- Job: hangs a hand-held pipette on the index finger and takes the thumb's push, up to 40 N, at about 22 mm from the axis.
- Datum: the seam on top of the handle, and the handle's axis.
- It goes down over a round spigot, 20.6 mm across and 14 mm high, with a 0.4 mm root radius.
- The spigot has four barbs, two on each flank, 2.2 to 7.2 mm in front of the axis and behind it. They reach 10.8 mm radius, with flat undersides 9.15 mm up and ramps above.
- A thumb knob 17.8 mm across sinks to 18 mm above the seam. An 18 mm nut below it must stay reachable from above.
- Opposite the finger, a sliding pusher passes at 12.05 mm radius.
- A soft PP-based liner is moulded under the arch.
- Steam at 121 °C, ethanol wipes. 20,000 a year.

The hook needs a firm snap on the spigot, an open well for the knob and a stiff arch over the finger. I mould it in PP, which bears steam and bonds to the liner.

A socket from below fits the spigot, 0.17 mm clear at the mouth and 0.04 mm at the top. A well from above, at least 18.6 mm across, clears knob and nut. Four notches open into this well, with floors 9 mm up that catch under the barbs. Since the notches run out upwards, two straight cores form socket, well and catches without slides.

Behind, the wall ends at 11.8 mm radius, 0.25 mm clear of the pusher. The arch is about 4.5 mm thick and 22 mm wide where it leaves the tube. With the finger 10 mm further out, 40 N bends it to 400 / 74 = 5.4 MPa. The tip stops 9.5 mm above the seam, so that the finger slips in from below.

The model, in FreeCAD:

```python
"""Finger hook.

Heights run from the pipette's lower end, so the seam lies at SEAM_Z. The handle's axis is z, and the hook points to +x.
"""

import math

import FreeCAD as App
import Part
from FreeCAD import Vector

DRAFT = 0.6
ROOT_R = 0.4
SEAM_Z = 179
BARB_Z = 188
SPIGOT_TOP = 193
FLANK_FRONT = 7.6
FLANK_BACK = -8
SPIGOT_R = 10.3
HOOK_R = 11.8
BARB_X = 2.2, 7.2
FINGER = (22, 188.5)  # centre of the hook's curve


def turned(*points):
    """A solid of revolution through (radius, height) points."""
    outline = [Vector(r, 0, z) for r, z in points]
    face = Part.Face(Part.makePolygon(outline + outline[:1]))
    return face.revolve(Vector(0, 0, 0), Vector(0, 0, 1), 360)


def arch_section(points, y, factor, *corners):
    """A curve at y, scaled about the finger, and closed by straight lines through the corners."""
    curve = Part.BSplineCurve()
    curve.interpolate([Vector(FINGER[0] + (x - FINGER[0]) * factor, y, FINGER[1] + (z - FINGER[1]) * factor)
                       for x, z in points])
    closing = Part.makePolygon([curve.EndPoint, *[Vector(x, y, z) for x, z in corners], curve.StartPoint])
    return Part.Wire([curve.toShape(), *closing.Edges])


def finger_room():
    under = [(FLANK_FRONT, 176), (FLANK_FRONT, 182), (FLANK_FRONT, 188), (8, 192.5), (10, 196.9), (16.2, 200.3), (25.6, 200.3),
             (31.5, 196.6), (34.8, 189.5), (36, 176)]
    return Part.makeLoft([arch_section(under, y, factor) for y, factor in ((-13, 1), (0, 0.975), (13, 1))], True, True)


def hook_blank():
    plan = [(FLANK_BACK, 11.45), (0, 12), (FLANK_FRONT, 11.45), (16, 10.5), (26, 8.9), (32, 7.2), (36, 5)]
    top = [(-14, 195.2), (1.5, 199.9), (11.4, 202.8), (19, 204), (27.8, 202.9), (33.8, 198.4), (36.4, 193), (37.1, FINGER[1])]

    edge = Part.BSplineCurve()
    edge.interpolate([Vector(x, y, SEAM_Z) for x, y in [*plan, (39.6, 0), *[(x, -y) for x, y in plan[::-1]]]])
    # the round back stands out between the ends of the curve
    half = math.sqrt(HOOK_R ** 2 - FLANK_BACK ** 2)
    right = Vector(FLANK_BACK, -half, SEAM_Z)
    left = Vector(FLANK_BACK, half, SEAM_Z)
    outline = Part.Wire([
        edge.toShape(),
        Part.LineSegment(edge.EndPoint, right).toShape(),
        Part.Arc(right, Vector(-HOOK_R, 0, SEAM_Z), left).toShape(),
        Part.LineSegment(left, edge.StartPoint).toShape(),
    ])
    hook = Part.Face(outline).extrude(Vector(0, 0, 30))

    arch = Part.makeLoft([arch_section(top, y, factor, (25, FINGER[1]), (25, 175), (-14, 175))
                          for y, factor in ((-13, 0.99), (0, 1.04), (13, 0.99))], True, False, False, 8)
    hook = hook.common(arch)

    crest = max(hook.Faces, key=lambda face: face.CenterOfMass.z)
    sides = [e for e in crest.Edges if e.CenterOfMass.x > 0 and abs(e.CenterOfMass.y) > 1]
    hook = hook.makeFillet(1.2, sides)

    # turned so that the cylinder's seam lies at the back, clear of the finger
    core = Part.makeCylinder(HOOK_R, 40, Vector(0, 0, 170)).rotated(Vector(0, 0, 0), Vector(0, 0, 1), 180)
    return hook.cut(finger_room().cut(core))


def hook_socket():
    return turned((0, SEAM_Z), (SPIGOT_R + ROOT_R, SEAM_Z), (SPIGOT_R + 0.17, SEAM_Z + ROOT_R),
                  (SPIGOT_R + 0.04, SPIGOT_TOP + 0.3), (0, SPIGOT_TOP + 0.3))


def hook_well():
    """The knob sinks into it; four notches form the catches for the body's barbs"""
    lean = 22 * math.tan(math.radians(DRAFT))
    x0, x1 = BARB_X[0] - 0.1, BARB_X[1] + 0.1
    profile = Part.makePolygon([
        Vector(x0, -12, BARB_Z),
        Vector(x1, -12, BARB_Z),
        Vector(x1 + lean, -12, BARB_Z + 22),
        Vector(x0 - lean, -12, BARB_Z + 22),
        Vector(x0, -12, BARB_Z),
    ])
    notches = Part.Face(profile).extrude(Vector(0, 24, 0))
    notches = notches.common(Part.makeCone(SPIGOT_R + 0.6, SPIGOT_R + 0.6 + lean, 22, Vector(0, 0, BARB_Z)))

    well = turned((0, BARB_Z), (9.3, BARB_Z), (9.55, BARB_Z + 22), (0, BARB_Z + 22))
    # turned so that the cone's seam lies in a notch
    well = well.rotated(Vector(0, 0, 0), Vector(0, 0, 1), 60)
    return well.fuse([notches, notches.mirror(Vector(0, 0, 0), Vector(1, 0, 0))]).removeSplitter()


result = hook_blank().cut([hook_socket(), hook_well()])
Part.show(result)
```
